Body weight on a prosthetic leg has to squeeze something springy before the knee's brake comes on. That is this piece's job.

- Stands between two flat faces 12.0 mm apart at the lightest setting. They close to 8.4 mm at the hardest setting under full load, and the upper face tips by 4°.
- Must already press lightly at 12.0 mm, without rattle.
- Stiffness: 120 to 150 N/mm over the first 2 mm.
- A 16 mm threaded post passes up the middle. A round pad of 15.8 mm on the upper face dips just into the same space.
- Side room: a cup of 31 mm inside diameter. It must not jam there when squeezed.
- Works from -10 to 60 °C, in damp, once every step.
- 1,500 a year, plus spares.

A plain ring does this, moulded in TPU of 70 Shore A. It is 12.5 mm high in a 12.0 mm gap, so 0.5 mm of squeeze takes up the rattle. With 26 mm outside and a 17.5 mm bore at the base, the area is 290 mm² and the stiffness about 135 N/mm. Samples should confirm that, especially in frost.

Rubber keeps its volume, so it needs room to swell. Squeezed from 12.5 to 8.4 mm, its area grows by half to about 433 mm². If the bore closes onto the 16 mm post, the outside reaches only 28.4 mm in the 31 mm cup. But if the ends slide freely, the bore grows too, and the outside would reach 31.7 mm. So the ring may touch the cup over the last 0.4 mm of squeeze. It can't jam there: post and cup leave it 554 mm², and the rubber still has room to move inward. Look for rub marks on the samples after full load at the hardest setting.

Both walls lean 0.3 mm over the height. The outside narrows upward and the bore widens downward, so the ring leaves a simple mould with one core. At the top the bore is still 16.9 mm and clears the pad.

CAD program (CadQuery, mm):

```python
"""Bumper. Z counts from the knee's axis: the ring stands on the lower face at -50, and the upper face lies at -38."""

import cadquery as cq

FOOT_Z = -38
BUMPER_D, BUMPER_BORE, BUMPER_SEAT, BUMPER_PRELOAD = 26, 17.5, -50, 0.5  # 70 Shore A, 135 N/mm: 25 kg on the leg bring on the knee's brake

top = FOOT_Z + BUMPER_PRELOAD
result = (
    cq.Workplane("XZ")
    .polyline([(BUMPER_BORE / 2, BUMPER_SEAT), (BUMPER_D / 2, BUMPER_SEAT), (BUMPER_D / 2 - 0.3, top), (BUMPER_BORE / 2 - 0.3, top)])
    .close()
    .revolve(360, (0, 0, 0), (0, 1, 0))
)
```
